In the wheel-lifting gear of a pallet shuttle, a 30 mm journal is pressed from outside into two bearings that already sit in their housing, and this part keeps the pressing force off their balls. The housing's shoulders hold the bearings' facing sides 26 mm apart; the inner rings have a 30 mm bore and are 40.4 mm across, and the space between the bearings is 56 mm in diameter. While the far inner ring is backed by a tool, up to 5 kN pass from the near ring to the far one; afterwards the part turns with the journal, and 800 are needed a year.

The force has to go straight from one inner ring to the other, so the part is a plain tube between them, exactly as long as the 26 mm between the housing's shoulders. Shorter, it would let the near ring move and load the balls; longer, it would push the rings apart.

The bore is 30.2 mm, so the journal slides through without a second press fit. The outside is 36 mm, which keeps it 2.2 mm inside the rings' rims and away from the seals. At the chamfered ends the section is π/4 x (35.4² - 30.8²) = 239 mm², so 5 kN give 21 MPa. Ordinary S355 is ample.

It is bored and parted from tube, so little metal is cut away. The edges have chamfers of 0.3 mm, small enough to leave most of the wall bearing on the rings.

CAD program (OpenSCAD, mm):

```openscad
// Large sleeve.

$fn = 96;

SLEEVE_PLAY = 0.2;  // in the sleeve between two inner rings
CHAMFER = 0.3;

bore = 30;
width_6206 = 16;
width_4206 = 20;
housing_length = 62;
sleeve_d = 36;

length = housing_length - width_4206 - width_6206;


// Half the section of a sleeve, with all four corners chamfered.
module section(outside_d, inside_d, length, chamfer) {
    outside = outside_d / 2;
    inside = inside_d / 2;
    polygon([
        [outside - chamfer, 0],
        [outside, chamfer],
        [outside, length - chamfer],
        [outside - chamfer, length],
        [inside + chamfer, length],
        [inside, length - chamfer],
        [inside, chamfer],
        [inside + chamfer, 0]
    ]);
}


module sleeve() {
    rotate_extrude()
        section(sleeve_d, bore + SLEEVE_PLAY, length, CHAMFER);
}

sleeve();
```
